One jaw of an electric gripper hangs from this piece, which joins a ball carriage to a jaw block and takes the drive from a sprung rack; 800 a year, indoors. In mm, with x outward from the jaw's inner face, y from the gripper's middle and z up from the finger face, it meets the carriage at y=-11 (centre x=-21, z=31.5; M3 on 20x20, dowels 24 apart); a 72.6x11x3.1 rack (centre x=-29.9, z=31.5; back y=-8.6) that gives 3 each way against rubber blocks 10x6x2.5, fitted at 9.3 long; the rack's pinion, to be cleared (13 across its tips, axis y=0, z=29.4 to 37.6); the rack's keeper at y=-5.4 (M2 from below, y=-9.2, x=-2.5, -26.5, -50.5); a cover slot, y=-15.4 to -6.2; the jaw block's 25x28 pocket, z=8.3 to 14.3, centre x=16.5 (M4 at y=±10); and buffers 2 tall at x=16 and -74.5, y=-8, z=42. It bears 50 N along x at z=-200, 200 N along z, 6.5 N m about z and 5.5 N m about x.

Everything the finger feels must pass a narrow slot and then a plate that the rack has hollowed out. Between carriage face and rack back only 2.4 mm remain, with 4.2 mm above and below and a narrow lip under the rack. That section's modulus is about 39 mm³, so 6.5 N m alone gives about 170 MPa, and the other moments add to it. I therefore mill it from quenched and tempered 42CrMo4 and blacken it.

The web is 7.2 mm thick to clear the slot. It rises ahead of the carriage at full thickness, and its loaded corners are rounded, with a radius of 5.2 mm where it leaves the foot. The foot is 0.08 mm smaller than its pocket, which locates the jaw block.

The rack's recess is 78.6 mm long, which leaves 3 mm at each end before a flat shoulder. The rubber pockets are 8.3 mm high and 3.2 mm deep, so that the blocks can bulge. At the outer end, a land beside the buffer's notch meets the housing after 0.8 mm of squeeze, which spares the buffer.

The model, in CadQuery:

```python
"""Jaw carrier. A plate on the carriage with the rack's recess, a web through the cover's slot, and a foot in the jaw block."""

import math
import cadquery as cq

LENGTH = 160
LEAD_IN = 0.3  # at the mouths of seats and round the foot's lower edge
PITCHES = {2: 0.4, 2.5: 0.45, 3: 0.5, 4: 0.7, 5: 0.8}  # ISO metric coarse
CLEAR = {2: 2.2, 2.5: 2.9, 3: 3.4, 4: 4.5}  # ISO 273 clearance holes
DOWEL_D = 3
RAIL_Z = 31.5
RAIL_PITCH = 24
RAIL_Y = -24
CARRIAGE_H = 13
CARRIAGE_GRID = 20
NOSE = 48
JAW_H = 14.3
JAW_MID = 16.5
JAW_SCREW_Y = 10
FOOT_L, FOOT_W, FOOT_H, FOOT_R, FOOT_PLAY, FOOT_THREAD = 25, 28, 6, 3.5, 0.08, 7.1
CARRIAGE_X, CARRIER_TAIL, CARRIER_BACK, CARRIER_NOSE, WEB_END = -21, -78, -74.5, 16, 19  # the web rises ahead of the carriage
CARRIER_LOW, TAIL_TOP, CARRIER_TOP, CARRIER_FACE, CARRIER_SLOPE = 18, 37, 45, -6.8, (26, 36)
WEB_R, HEEL_R, ROOT_R, TAIL_R, SLOPE_R = 5.2, 2, 1, 3.2, 8  # the carrier's loaded corners
STOP_X, NOTCH_Z, NOTCH_D = 17.2, 39, 6  # the land beside the buffer meets the housing after 0.8 of squeeze
CARRIAGE_BORE_D = 6
CARRIAGE_BORE_DEPTH = 2.2
CARRIAGE_DOWEL_PITCH = 24
CARRIAGE_FACE, FOOT_Z = RAIL_Y + CARRIAGE_H, JAW_H - FOOT_H
FOOT_SIZE = (FOOT_L - FOOT_PLAY, FOOT_W - FOOT_PLAY)
HEEL, TOE, WEB_BACK = JAW_MID - FOOT_SIZE[0] / 2, JAW_MID + FOOT_SIZE[0] / 2, -FOOT_SIZE[1] / 2
KEEPER_SCREW_XS = [-2.5 - k * RAIL_PITCH for k in range(3)]
KEEPER_SCREW_Y, KEEPER_THREAD = -9.2, 4
KEEPER_PLAY = 0.1
MODULE = 0.5
PINION_Z = 24
TOOTH_PITCH, PINION_R = math.pi * MODULE, MODULE * PINION_Z / 2
RACK_L = 72.6
RACK_H = 11
RACK_BACK = -8.6
RACK_Z = 26
RACK_PLAY = 0.05
BLOCK_L = 10
BLOCK_SQUEEZE = 0.7
RACK_GIVE, POCKET_H = 3, 8.3
RECESS_R, FRAME_LOW, FRAME_TOP = 2.7, 24.6, 36
RACK_X = 11.5 * TOOTH_PITCH - NOSE
RACK_ROOM, RACK_WAY = RACK_L + 2 * (BLOCK_L - BLOCK_SQUEEZE), RACK_L + 2 * RACK_GIVE
RACK_TIPS, RECESS_LOW, RECESS_TOP = MODULE - PINION_R, RACK_Z - RACK_PLAY, RACK_Z + RACK_H + RACK_PLAY
BLOCK_Z = RECESS_TOP - POCKET_H / 2
KEEPER_FACE = RACK_TIPS + KEEPER_PLAY
RELIEFS = [RACK_X + s * (RACK_WAY / 2 - RECESS_R) for s in (-1, 1)]
SEAT_PLAY = 0.02


def grid(size, centre=(0, 0)):
    return [(centre[0] + a * size[0] / 2, centre[1] + b * size[1] / 2) for a in (-1, 1) for b in (-1, 1)]


CARRIAGE_SCREWS = grid((CARRIAGE_GRID, CARRIAGE_GRID), (CARRIAGE_X, RAIL_Z))
CARRIAGE_DOWELS = [(CARRIAGE_X + s * CARRIAGE_DOWEL_PITCH / 2, RAIL_Z) for s in (-1, 1)]


def level(z):
    return cq.Workplane("XY", origin=(0, 0, z))


def under(z):
    """A face that looks down; its y runs against the product's."""
    return cq.Workplane(cq.Plane((0, 0, z), (1, 0, 0), (0, 0, -1)))


def front(y):
    """A face that looks to -y, with x and z as its axes."""
    return cq.Workplane("XZ", origin=(0, y, 0))


def end(x):
    """A face that looks to +x, with y and z as its axes."""
    return cq.Workplane("YZ", origin=(x, 0, 0))


def near(x, y, z):
    return cq.selectors.NearestToPointSelector((x, y, z))


def flipped(points):
    return [(x, -y) for x, y in points]


def carrier_outline():
    heel = HEEL - HEEL_R
    return [(CARRIER_TAIL, CARRIER_LOW), (heel, CARRIER_LOW), (heel, FOOT_Z), (TOE, FOOT_Z), (TOE, JAW_H), (WEB_END, JAW_H), (WEB_END, CARRIER_SLOPE[0]),
            (STOP_X, CARRIER_SLOPE[1]), (STOP_X, CARRIER_TOP), (CARRIER_BACK, CARRIER_TOP), (CARRIER_BACK, TAIL_TOP), (CARRIER_TAIL, TAIL_TOP)]


def drill_depth(d, thread):
    """How deep the full core hole goes under a blind thread."""
    return thread + 1.6 * PITCHES[d]


def tapped(body, face, points, d, depth):
    return body.copyWorkplane(face).pushPoints(points).cboreHole(d - PITCHES[d], d, depth, drill_depth(d, depth))


def seat(body, face, points, d, depth):
    """A reamed or bored seat with its lead-in."""
    return body.copyWorkplane(face).pushPoints(points).cskHole(d, d + 2 * LEAD_IN, 90, depth)


# Foot, plate, and a raised frame that backs the spring blocks and seats the keeper; the pinion runs over it
part = (
    end(CARRIER_TAIL)
    .polyline([(WEB_BACK, FOOT_Z), (-WEB_BACK, FOOT_Z), (-WEB_BACK, JAW_H), (CARRIER_FACE, JAW_H), (CARRIER_FACE, FRAME_LOW), (KEEPER_FACE, FRAME_LOW),
               (KEEPER_FACE, FRAME_TOP), (CARRIER_FACE, FRAME_TOP), (CARRIER_FACE, CARRIER_TOP), (WEB_BACK, CARRIER_TOP)])
    .close()
    .extrude(TOE - CARRIER_TAIL)
)
for z in (JAW_H, FRAME_LOW):
    part = part.edges(near((CARRIER_TAIL + TOE) / 2, CARRIER_FACE, z)).fillet(ROOT_R)

outline = front(FOOT_W / 2).polyline(carrier_outline()).close().extrude(FOOT_W)
for (x, z), radius in (((WEB_END, JAW_H), WEB_R), ((STOP_X, CARRIER_SLOPE[1]), SLOPE_R), ((CARRIER_BACK, TAIL_TOP), TAIL_R)):
    outline = outline.edges(near(x, 0, z)).fillet(radius)
part = part.intersect(outline)

# The foot's outline runs on up the heel, and blends into the plate
foot = level(FOOT_Z).center(JAW_MID, 0).rect(*FOOT_SIZE).extrude(CARRIER_LOW - FOOT_Z).edges("|Z").fillet(FOOT_R)
round_foot = (
    level(FOOT_Z)
    .center(JAW_MID, 0)
    .rect(2 * FOOT_L, 2 * FOOT_W)
    .extrude(CARRIER_LOW - FOOT_Z)
    .cut(foot)
    .faces(">Z")
    .edges(cq.selectors.BoxSelector((JAW_MID - FOOT_L / 2, -FOOT_W / 2, FOOT_Z), (JAW_MID + FOOT_L / 2, FOOT_W / 2, CARRIER_TOP)))
    .fillet(HEEL_R)
)
part = part.cut(round_foot).faces("<Z").edges().chamfer(LEAD_IN)

# Seat of the carriage, behind the web
step = (
    level(FOOT_Z)
    .center(HEEL - LENGTH / 2, CARRIAGE_FACE - CARRIAGE_H / 2)
    .rect(LENGTH, CARRIAGE_H)
    .extrude(CARRIER_TOP - FOOT_Z)
    .edges("|Z and >X and >Y")
    .fillet(HEEL_R)
)
part = part.cut(step)

# Notch for the buffer, beside the stop land
notch = (
    front(KEEPER_FACE)
    .center(CARRIER_NOSE + NOTCH_D / 2, CARRIER_TOP)
    .slot2D(2 * (CARRIER_TOP - NOTCH_Z) + NOTCH_D, NOTCH_D, 90)
    .extrude(KEEPER_FACE - CARRIAGE_FACE)
)
part = part.cut(notch)

# The rack's way, with relieved corners at its stop shoulders, and the blocks' pockets above these
way = (
    front(KEEPER_FACE)
    .moveTo(RACK_X - RACK_WAY / 2, BLOCK_Z)
    .lineTo(RACK_X - RACK_WAY / 2, RECESS_LOW)
    .threePointArc((RELIEFS[0], RECESS_LOW - RECESS_R), (RELIEFS[0] + RECESS_R, RECESS_LOW))
    .lineTo(RELIEFS[1] - RECESS_R, RECESS_LOW)
    .threePointArc((RELIEFS[1], RECESS_LOW - RECESS_R), (RACK_X + RACK_WAY / 2, RECESS_LOW))
    .lineTo(RACK_X + RACK_WAY / 2, BLOCK_Z)
    .close()
    .extrude(KEEPER_FACE - RACK_BACK)
)
pockets = (
    front(KEEPER_FACE)
    .center(RACK_X, BLOCK_Z)
    .rect(RACK_ROOM, POCKET_H)
    .extrude(KEEPER_FACE - RACK_BACK)
    .edges("|Y")
    .fillet(RECESS_R)
)
part = part.cut(way.union(pockets))

part = (
    part.copyWorkplane(cq.Workplane(cq.Plane((0, KEEPER_FACE, 0), (1, 0, 0), (0, 1, 0))))
    .pushPoints(flipped(CARRIAGE_SCREWS))
    .cboreHole(CLEAR[3], CARRIAGE_BORE_D, KEEPER_FACE - CARRIER_FACE + CARRIAGE_BORE_DEPTH, KEEPER_FACE - CARRIAGE_FACE)
)
part = seat(part, front(CARRIAGE_FACE), CARRIAGE_DOWELS, DOWEL_D + SEAT_PLAY, RACK_BACK - CARRIAGE_FACE)
part = tapped(part, under(FOOT_Z), [(JAW_MID, -JAW_SCREW_Y), (JAW_MID, JAW_SCREW_Y)], 4, FOOT_THREAD)
part = tapped(part, under(CARRIER_LOW), [(x, -KEEPER_SCREW_Y) for x in KEEPER_SCREW_XS], 2, KEEPER_THREAD)

result = part
```
